A toothed belt, 25 mm wide with a 5 mm pitch, pulls a machine carriage, and both its ends must be gripped end to end against the carriage's flat face, each with up to 1,900 N. The belt's body is 1.5 mm thick and its teeth, 1.2 mm high and 3.6 wide at the root, point away from that face; the carriage has four 4.5 mm screw holes at ±22.5 mm along and ±17 mm across from the joint's middle, reached from its other side. There is room for 96 mm along, 43 across and 20 deep from the face, and 60 are needed a year.

Friction alone would let a belt creep, so the clamp holds it by its teeth. I mill it from 6061 bar, 80 × 42 mm, with 16 grooves at 5 mm pitch: eight for each belt end, or about 240 N a tooth.

The grooves are 3.7 mm wide for a 3.6 mm tooth, and 1.3 deep for 1.2 of height. The lands between them therefore press on the belt's body before the teeth bottom. A full land is 1.3 mm wide and 25 long, so 240 N shears it with 7 MPa. The land at each end of the clamp, which the outermost tooth pulls on, is only 0.65 wide. There the shear is 15 MPa, and 240 N at the land's top edge, 1.3 above its root, bends it with 177 MPa. 6061-T6 yields at about 275, so the land holds, but the bar must have that temper.

Only a strip as wide as the belt is raised. The body beside it lies lower, so the screws' whole pull goes into the belt.

The four M4 threads run through 11 mm of aluminium. They lie outside the belt, which needs no holes. The clamp reaches 14 mm from the carriage, within the 20 allowed.

The model, in CadQuery:

```python
"""Belt clamp."""

import cadquery as cq

BELT_PITCH = 5
BELT_W = 25
BELT_BODY = 1.5
CLAMP_TEETH, CLAMP_W, CLAMP_H, CLAMP_GROOVE_W, CLAMP_FLOOR = 16, 42, 14, 3.7, 2.8
CLAMP_L = CLAMP_TEETH * BELT_PITCH
CLAMP_SCREW_X, CLAMP_SCREW_Y = 22.5, 17
CLAMP_THREAD_D = 4


def make_belt_clamp():
    """Grips each end of the belt by eight teeth, under the carriage's face at z = 0."""
    floor = cq.Workplane("XY", origin=(0, 0, -CLAMP_FLOOR))
    body = floor.rect(CLAMP_L, CLAMP_W).extrude(CLAMP_FLOOR - CLAMP_H)
    land = floor.rect(CLAMP_L, BELT_W).extrude(CLAMP_FLOOR - BELT_BODY, combine=False)
    grooves = (
        floor.rarray(BELT_PITCH, 1, CLAMP_TEETH, 1)
        .rect(CLAMP_GROOVE_W, CLAMP_W)
        .extrude(CLAMP_FLOOR, combine=False)
    )
    return (
        body.union(land.cut(grooves))
        .copyWorkplane(cq.Workplane("XY", origin=(0, 0, -CLAMP_FLOOR)))
        .rarray(2 * CLAMP_SCREW_X, 2 * CLAMP_SCREW_Y, 2, 2)
        .hole(CLAMP_THREAD_D)
    )


result = make_belt_clamp()
```
